People fill a benchtop chiller from above and spill coolant, so it needs a lid, 1,500 a year, that sheds liquid, stays quiet in 3 g knocks and comes off with a screwdriver. In mm from the middle of the cabinet's front at the bench (x right, y back, z up), it lies flush with side panels at x ±120.5 that end at z 454.9, and 6 mm foam seals lie between it and their upstands, which rise to z 470.8 at x ±110. In front it is held by two fixed screw heads, 8 wide and 3.1 high, on the back of a frame at y 28, at x ±70, z 465; behind, it is fixed to a rear panel with its outside at y 580.8, at x ±70, z 464, whose top edge supports it at z 474.8, and a rubber filling well 84 wide passes through at x 18, y 210.

Only the rear edge is screwed. At the front, two 8.6 mm holes slip over the fixed screw heads: the lid is lowered a few millimetres too far back, then pushed forward. This leaves two screws to undo, both within reach from behind.

The foam seals do two jobs. The lid's underside at z 474.8 leaves them 4 of their 6 mm, so they close the gap above the upstands. They also push the lid up until the lower edges of the front holes bear on the screw heads, which stops rattling.

All four edges turn down 20.5 mm. The skirts end 0.6 mm above the side panels and carry spills past the upstands, and they stiffen a large sheet of only 1.21 mm.

It is laser-cut and folded from DC01, then powder coated against coolant. The corners are left unwelded, with a gap of about 0.3 mm between the skirts. A 4 mm hole in the front skirt takes an earth stud.

CAD program (build123d, mm):

```python
"""Cover."""

from build123d import *

X, Y, Z = Vector(1, 0, 0), Vector(0, 1, 0), Vector(0, 0, 1)
SIDES = (-1, 1)
T = 1.21
HALF = 120.5
DEPTH = 582
TOP = 476
FRONT = 28  # the back of the front frame
COVER_Z = 455.5
CLEAR = 5
CAP_AT = (18, 210)
WELL_D = 84


def at(point, way, across=None):
    """A place at point whose z axis points along way."""
    return Plane(origin=point, x_dir=across, z_dir=way).location


BEZEL_HIGH = [at((s * 70, FRONT, TOP - 11), Y) for s in SIDES]  # the cover hooks over these heads
COVER_REAR = [at((s * 70, DEPTH, TOP - 12), Y) for s in SIDES]
COVER_EARTH = at((0, FRONT + T, TOP - 11), Y, -X)


def slab(x, y, z, mode=Mode.ADD):
    """A block between two values on each axis."""
    with Locations((sum(x) / 2, sum(y) / 2, sum(z) / 2)):
        Box(abs(x[1] - x[0]), abs(y[1] - y[0]), abs(z[1] - z[0]), mode=mode)


def pierce(seats, d=CLEAR, reach=5):
    with Locations(*seats):
        Cylinder(d / 2, 2 * reach, mode=Mode.SUBTRACT)


def flange(corner, inward, way, width, height, t=T, ears=0):
    """A square bend and its leg. corner: the middle of the sharp outside edge; ears widen the leg past the bend."""
    section = Plane(origin=corner, x_dir=inward, z_dir=inward.cross(way))
    with BuildPart() as fold:
        with BuildSketch(section):
            with Locations((2 * t, 2 * t)):
                Circle(2 * t)
                Circle(t, mode=Mode.SUBTRACT)
            Rectangle(2 * t, 2 * t, align=Align.MIN, mode=Mode.INTERSECT)
        extrude(amount=width / 2, both=True)
        with Locations(section.location * Pos(t / 2, height / 2 + t)):
            Box(t, height - 2 * t, width + 2 * ears)
    return fold.part


y0, y1, half, drop = FRONT + 2 * T, DEPTH - 2 * T, HALF - 2 * T, TOP - COVER_Z
with BuildPart() as cover:
    slab((-half, half), (y0, y1), (TOP - T, TOP))
    for s in SIDES:
        add(flange((s * HALF, (y0 + y1) / 2, TOP), -s * X, -Z, y1 - y0, drop, ears=2 * T))
    for y, inward in ((FRONT, Y), (DEPTH, -Y)):
        add(flange((0, y, TOP), inward, -Z, 2 * half, drop, ears=0.9))
    pierce(COVER_REAR)
    pierce([Pos(0, 0, 0.3) * seat for seat in BEZEL_HIGH], 8.6)  # the seals lift these holes against the screws' heads
    pierce([COVER_EARTH], 4)
    pierce([Pos(*CAP_AT, TOP)], WELL_D)

result = cover.part
```
